- The pump hangs from this part, which joins its casing to the customer's vacuum chamber.
- Chamber side: DN200 ISO-F, 285 mm outside, bore 213, twelve 11 mm holes on 260. Depths below are from this sealing face.
- Casing barrel: 240 outside, 233 bore, its end at 16. The two become one vacuum-tight piece.
- Stator stack: it ends in an O-ring of 223 bore and 4 mm cord, which the flange must press down at a depth of 19.
- Rotor: 218 across, top at 17, turning at 33,000 rpm.
- Load: 51 kg hanging, and an estimated 14 to 21 kN m of twist if the rotor seizes or bursts.
- Chlorine-bearing gas; baked at up to 100 °C.
- Yearly need: 300.

The chamber fixes the outside, bore and holes; the rotor decides the inside. At 218 mm it is wider than the 213 bore, so the bore flares to 220 over 7 mm and leaves 1 mm around the tips.

A spigot 3 mm long locates the flange in the barrel, and its end is the shoulder that presses on the O-ring. A bevel of 1.5 mm on the spigot makes the groove for a weld from inside, so no crevice faces the vacuum.

The flange is turned from a ring of 304, which welds well. Its sealing face is ground after welding, which pulls it out of flat.

At 21 kN m each chamber screw takes 21,000/(12 × 0.13) = 13.5 kN. An M10 then presses on the 16 mm thickness with 84 MPa. The inner weld is weaker: alone, its 1.5 mm throat would see 21 × 10⁶/(2π × 116.5² × 1.5) = 164 MPa in shear, 39% beyond the 118 MPa or so at which 304 yields. At 100 °C it yields at only 90 MPa or so. A bevel of 2.5 mm would still leave 99 MPa, so twelve fillet welds are added outside, where the flange meets the barrel, each 40 mm long with a 2.5 mm throat and midway between two screw holes. They are laid with the barrel in place, so the model below, which is the flange before welding, leaves them out. Together the welds see 21 × 10⁶/(2π × 116.5² × 1.5 + 12 × 40 × 2.5 × 120) = 77 MPa, below yield even at 100 °C. The gaps between the fillets leave room for the chamber screws and let helium reach the inner weld in a leak test. The joint still needs a torque test.

The part in CadQuery (millimetres):

```python
"""Inlet flange. z = 0 is the face on the barrel's end; the sealing face is up, at z = 16."""

import cadquery as cq

EDGE = 0.5
WELD_PREP = 1.5  # groove for the inner weld; the twelve outer fillets are laid with the barrel in place

INLET_R = 142.5
INLET_T = 16
INLET_BORE = 106.5
INLET_HOLE = 11
THROAT_R, BARREL_BORE, SPIGOT, FLARE = 110, 116.5, 3, 7

# A turned section, counter-clockwise in (r, z), with its square outer corners broken.
INLET_FLANGE = [
    (THROAT_R, EDGE - SPIGOT),
    (THROAT_R + EDGE, -SPIGOT),
    (BARREL_BORE - WELD_PREP, -SPIGOT),
    (BARREL_BORE - 0.05, WELD_PREP - SPIGOT),
    (BARREL_BORE - 0.05, 0),
    (INLET_R - EDGE, 0),
    (INLET_R, EDGE),
    (INLET_R, INLET_T - EDGE),
    (INLET_R - EDGE, INLET_T),
    (INLET_BORE + EDGE, INLET_T),
    (INLET_BORE, INLET_T - EDGE),
    (INLET_BORE, FLARE),
    (THROAT_R, 0),
]

result = (
    cq.Workplane("XZ")
    .polyline(INLET_FLANGE)
    .close()
    .revolve(360, (0, 0, 0), (0, 1, 0))
    .faces(">Z")
    .workplane(origin=(0, 0, INLET_T))
    .polarArray(130, 15, 360, 12)
    .hole(INLET_HOLE, INLET_T)
)
```
